- Keeps one lifting actuator upright on a timber rail. The actuator stands on a hinge pin and would otherwise fall over.
- Datum: rail top under the pin, x outboard, z up.
- Rail top: x −71 to 18.
- Pin at z 26, in a bracket 25.6 mm wide.
- Gear case: y ±20, z 40 to 69. Motor: 38 mm diameter, centred at x −38, above the case.
- Tube, from z 69 up: 15.5 mm radius round the datum axis, with a lobe reaching x 23 that ends in a 16 mm flat.
- Beyond x 24, a folding leg needs everything outside y ±21.
- Load: 75 N sideways at z 756, from any direction.
- It goes on from above, over the standing actuator. The four actuators must be able to line themselves up before it is fixed.
- One of the four also holds a 9 mm cable near its top.
- 4 a year, indoors.

The pin at z 26 takes one half of the tipping couple, so the socket should grip the tube well above it. I make it 140 mm high, with the full sleeve from about z 91. The sleeve then pushes with 75 × 730/90 ≈ 610 N. At the rail this pulls about 0.6 kN on each of two screws.

Two buttresses straddle the gear case with 1 mm of room a side and spread to an 88 mm wide foot with four screws. Their 6.5 mm holes leave 0.5 mm a side round 5.5 mm screws, so the legs can find their line before tightening.

The sleeve slides down with 0.15 mm of play. Two M5 bolts across a 2 mm slit then pinch it. The nose is 42 mm wide for the folding leg.

For four pieces this shape is printed, in PETG, which gives a little under the pinch. It stands on its feet. The roof over the gear case, the windows and the bolt holes are gabled or teardrop-shaped, so they need no support.

The part in CadQuery (millimetres):

```python
"""Leg socket. Slit sleeve that two bolts pinch on an actuator's tube, on two buttresses that straddle the gear case and are screwed to the rail."""

import math
import cadquery as cq

BRACKET_PIN_Z = 26
SOCKET_H, SOCKET_SEAT = 140, 10
SOCKET_FOOT_X, SOCKET_TOP_X, SOCKET_FOOT_W, SOCKET_TOP_W = (-60, 16), (-20, 28), 88, 46
SOCKET_WINDOW_X, SOCKET_WINDOW_Z = (-34, -12), 58  # in each buttress, between its screws
SOCKET_PLAY, SOCKET_ROOM = 0.15, 1  # a side: round the tube until it is pinched, and beside the gear case
SOCKET_SCREWS, SOCKET_HOLE_D, SOCKET_WAY = [(x, y) for x in (-47, 1) for y in (-32, 32)], 6.5, 13
SOCKET_EAR_X, SOCKET_EAR_W, SOCKET_SLIT = 42, 20, 2
SOCKET_BOLTS, SOCKET_NUT_DEEP = [(35, z) for z in (104, 130)], 3  # M5
SOCKET_CLIP_X, SOCKET_CLIP_Z = -12, 128  # the panel cable's clip
ACT_OFF = 38
ACT_CASE_R = 20
ACT_CASE_Z = 43
ACT_MOTOR_D = 38
TUBE_R = 15.5
TUBE_NOSE = 23
TUBE_FLAT = 16
NUT_FLATS = 8  # M5
CABLE_CLIP_D = 8
CLIP_REACH = 8
SOCKET_LEAN = math.atan((SOCKET_FOOT_W - SOCKET_TOP_W) / 2 / (SOCKET_H - SOCKET_SEAT))
SOCKET_CLIP = cq.Plane(
    origin=(SOCKET_CLIP_X, SOCKET_TOP_W / 2 + (SOCKET_H - SOCKET_CLIP_Z) * math.tan(SOCKET_LEAN), SOCKET_CLIP_Z),
    xDir=(0, math.sin(SOCKET_LEAN), -math.cos(SOCKET_LEAN)),
    normal=(0, math.cos(SOCKET_LEAN), math.sin(SOCKET_LEAN)),
)
CLEAR_5 = 5.5


def tangent_point(point, centre, radius, side):
    """Where a line from point touches a circle."""
    dx, dy = point[0] - centre[0], point[1] - centre[1]
    angle = math.atan2(dy, dx) + side * math.acos(radius / math.hypot(dx, dy))
    return centre[0] + radius * math.cos(angle), centre[1] + radius * math.sin(angle)


def tube_outline(inset=0):
    """Round toward the motor, with a lobe for the limit switches."""
    x, y = tangent_point((TUBE_NOSE, TUBE_FLAT / 2), (0, 0), TUBE_R, 1)
    outline = (
        cq.Workplane("XY")
        .moveTo(x, -y)
        .lineTo(TUBE_NOSE, -TUBE_FLAT / 2)
        .lineTo(TUBE_NOSE, TUBE_FLAT / 2)
        .lineTo(x, y)
        .threePointArc((-TUBE_R, 0), (x, -y))
        .close()
    )
    wire = outline.val().fillet2D(3, outline.vertices(">X").vals())
    return wire.offset2D(-inset)[0] if inset else wire


(heel, toe), (back, nose) = SOCKET_FOOT_X, SOCKET_TOP_X
room, eaves = ACT_CASE_R + SOCKET_ROOM, BRACKET_PIN_Z + ACT_CASE_Z + SOCKET_ROOM
ear_z = eaves + room - SOCKET_EAR_W / 2

socket = (
    cq.Workplane("XZ", origin=(0, SOCKET_FOOT_W / 2, 0))
    .polyline([(heel, 0), (toe, 0), (toe, ear_z - nose + toe), (nose, ear_z), (nose, SOCKET_H), (back, SOCKET_H), (heel, 2 * SOCKET_SEAT)])
    .close()
    .extrude(SOCKET_FOOT_W)
)
half = [(SOCKET_FOOT_W / 2, 0), (SOCKET_FOOT_W / 2, SOCKET_SEAT), (SOCKET_TOP_W / 2, SOCKET_H)]
socket = socket.intersect(
    cq.Workplane("YZ", origin=(heel, 0, 0))
    .polyline(half + [(-y, z) for y, z in reversed(half)])
    .close()
    .extrude(-2 * heel)
)

# the folded outrigger stops against the side of the nose
for side in (-1, 1):
    socket = socket.cut(
        cq.Workplane("XY", origin=(toe, side * (room + SOCKET_FOOT_W / 2), 0))
        .box(nose, SOCKET_FOOT_W, SOCKET_H, centered=(False, True, False))
    )

ear = (
    cq.Workplane("XZ", origin=(0, SOCKET_EAR_W / 2, 0))
    .polyline([(nose, ear_z), (SOCKET_EAR_X, ear_z + SOCKET_EAR_X - nose), (SOCKET_EAR_X, SOCKET_H), (nose, SOCKET_H)])
    .close()
    .extrude(SOCKET_EAR_W)
    .edges("|Y and >X")
    .fillet(5)
)
socket = socket.union(ear)

# room for bracket and gear case; its gable prints unsupported and leads the tube in
socket = socket.cut(
    cq.Workplane("YZ", origin=(heel, 0, 0))
    .polyline([(-room, 0), (room, 0), (room, eaves), (0, eaves + room), (-room, eaves)])
    .close()
    .extrude(-2 * heel)
)

# gabled windows, which print unsupported
a, b = SOCKET_WINDOW_X
socket = socket.cut(
    cq.Workplane("XZ")
    .polyline([(a, SOCKET_SEAT), (b, SOCKET_SEAT), (b, SOCKET_WINDOW_Z), ((a + b) / 2, SOCKET_WINDOW_Z + (b - a) / 2), (a, SOCKET_WINDOW_Z)])
    .close()
    .extrude(SOCKET_FOOT_W, both=True)
)

# tube, slit and motor
socket = (
    socket
    .cut(cq.Workplane("XY").add(tube_outline(-SOCKET_PLAY)).toPending().extrude(SOCKET_H))
    .cut(cq.Workplane("XY").box(SOCKET_EAR_X, SOCKET_SLIT, SOCKET_H, centered=(False, True, False)))
    .cut(cq.Workplane("XY").center(-ACT_OFF, 0).circle(ACT_MOTOR_D / 2 + 0.5).extrude(SOCKET_H))
)

# the driver's way to each screw
for x, y in SOCKET_SCREWS:
    socket = socket.cut(
        cq.Workplane("XY", origin=(x, 2 * y, SOCKET_SEAT))
        .slot2D(2 * abs(y) + SOCKET_WAY, SOCKET_WAY, 90)
        .extrude(SOCKET_H)
    )
for x, y in SOCKET_SCREWS[:2]:  # open to the heel
    socket = socket.cut(
        cq.Workplane("XY", origin=(x + heel, 1.5 * y, SOCKET_SEAT))
        .box(-heel, abs(y) + SOCKET_WAY, SOCKET_H, centered=(False, True, False))
    )
socket = socket.cut(
    cq.Workplane("XY").pushPoints(SOCKET_SCREWS).circle(SOCKET_HOLE_D / 2).extrude(2 * SOCKET_SEAT)
)

r = CLEAR_5 / 2
c = r * math.sqrt(0.5)
nut_r = (NUT_FLATS / 2 + 0.2) / math.cos(math.pi / 6)
nut_corners = [(nut_r * math.cos(math.radians(t)), nut_r * math.sin(math.radians(t))) for t in range(30, 390, 60)]
for x, z in SOCKET_BOLTS:
    bolt = (  # a teardrop prints unsupported
        cq.Workplane("XZ", origin=(x, 0, z))
        .moveTo(c, c)
        .lineTo(0, 2 * c)
        .lineTo(-c, c)
        .threePointArc((0, -r), (c, c))
        .close()
        .extrude(SOCKET_EAR_W, both=True)
    )
    nut = (
        cq.Workplane("XZ", origin=(x, SOCKET_EAR_W / 2, z))
        .polyline(nut_corners)
        .close()
        .extrude(SOCKET_NUT_DEEP)
    )
    socket = socket.cut(bolt).cut(nut)

socket = socket.cut(
    cq.Workplane(SOCKET_CLIP).center(CABLE_CLIP_D / 2 + CLIP_REACH, 0).circle(1.7).extrude(12, both=True)
)

result = socket
```
